- Job: keep falling dirt and fingers off the top wafer in an open rack. The wafer is 200 mm across, centred at x 0, y 141; its frame's top is at z 166.6.
- Datum: x from the rack's middle, y from its closed end, z from its base.
- Wall grooves: floor z 182, 10 high, roots at x ±138.8, inner faces at ±132.
- M4 set screws press down at x ±136.5, y 21, and at x −136.5, y 227. At the right, y 170, a fixed dowel sits 2.1 above the floor.
- Left: a 2.5 mm gate post stands at x −116, y 235.8 and swings 38 about x −141.4, y 264.
- Right: lock parts move behind the wall face from y 203, and from y 234.6 in line with it.
- It must slide in from the closed end, under a bridge that spans the walls from y 84 to 198 with its underside at z 195. A finger may press with 20 N.
- Washed in water. 1,000 a year.

The dowel leaves 2.1 mm, so the cover is 2 mm sheet. 5052 bends without cracking at an inside radius of one thickness. It is laser cut, bent once and anodised, with no dedicated tool.

It is 276.8 mm wide and has 0.4 mm of play to each groove root. On the left it stops at y 232, about 2.5 mm short of the gate post. On the right the part in the groove ends at y 201, before the lock; from there the sheet runs on 2 mm inside the wall face. The middle reaches y 266, so the whole wafer is covered.

That middle part has no groove to rest in, so its end is turned up into a lip 9 mm high, which stiffens it. A 20 N finger on a strip half the cover's length, 264 mm in span, bends it about 1.2 mm; the frame is 15 mm below.

Corners are rounded for hands.

CAD program (FreeCAD, mm):

```python
"""Cover. x and y count as in the rack; z counts from the cover's underside, which lies at the rack's z 182."""

import math
import FreeCAD as App
import Part
from FreeCAD import Vector

FRAME_D = 296
WIDTH = 288
DEPTH = 282
WALL = 12
INSIDE, MIDDLE = WIDTH / 2 - WALL, DEPTH / 2
SEAM = 234  # where the right plate ends and the left one steps down
GROOVE_DEPTH = 6.8
COVER_T = 2
COVER_PLAY = 0.4
COVER_DEPTH, COVER_R, COVER_GAP = 266, 2, 2
LIP_X, LIP_H, LIP_R, LIP_CORNER_R = (-82, INSIDE - COVER_GAP), 9, 2, (4, 1)
TEETH_W = 5
TEETH_FACE = 2.5
FRAME_PLAY = 0.8  # between the lock's teeth, which bar the frames' way out, and a frame pushed fully in
TEETH_Y = MIDDLE + math.sqrt((FRAME_D / 2) ** 2 - (INSIDE + TEETH_FACE) ** 2) + FRAME_PLAY + TEETH_W / 2
WINDOW_W = 6


def cover_outline(end):
    """The cover as far as y = end, cut back for the gate and the lock."""
    half, left, right = INSIDE + GROOVE_DEPTH - COVER_PLAY, SEAM - COVER_GAP, TEETH_Y - WINDOW_W / 2 - COVER_GAP
    points = [(-half, 0), (half, 0), (half, right), (LIP_X[1], right), (LIP_X[1], end),
              (LIP_X[0], end), (LIP_X[0], left), (-half, left), (-half, 0)]
    return Part.Face(Part.makePolygon([Vector(x, y, 0) for x, y in points]))


outer = LIP_R + COVER_T
bend_y = COVER_DEPTH - outer

plate = cover_outline(bend_y).extrude(Vector(0, 0, COVER_T))
corners = [e for e in plate.Edges
           if e.BoundBox.ZLength > COVER_T / 2 and e.CenterOfMass.y < SEAM]
plate = plate.makeFillet(COVER_R, corners)


def lip_point(y, z):
    return Vector(LIP_X[0], y, z)


def bend(radius):
    """A quarter turn from the plate up into the lip."""
    d = radius * math.sqrt(0.5)
    return Part.Arc(lip_point(bend_y, outer - radius),
                    lip_point(bend_y + d, outer - d),
                    lip_point(bend_y + radius, outer)).toShape()


lip_profile = Part.Wire([
    bend(outer),
    Part.makeLine(lip_point(COVER_DEPTH, outer), lip_point(COVER_DEPTH, LIP_H)),
    Part.makeLine(lip_point(COVER_DEPTH, LIP_H), lip_point(COVER_DEPTH - COVER_T, LIP_H)),
    Part.makeLine(lip_point(COVER_DEPTH - COVER_T, LIP_H), lip_point(COVER_DEPTH - COVER_T, outer)),
    bend(LIP_R),
    Part.makeLine(lip_point(bend_y, COVER_T), lip_point(bend_y, 0)),
])
lip = Part.Face(lip_profile).extrude(Vector(LIP_X[1] - LIP_X[0], 0, 0))

cover = plate.fuse(lip).removeSplitter()
for x, radius in zip(LIP_X, LIP_CORNER_R):
    corner = Vector(x, COVER_DEPTH - COVER_T / 2, LIP_H)
    cover = cover.makeFillet(radius, [e for e in cover.Edges if (e.CenterOfMass - corner).Length < 0.01])

result = cover
Part.show(result)
```
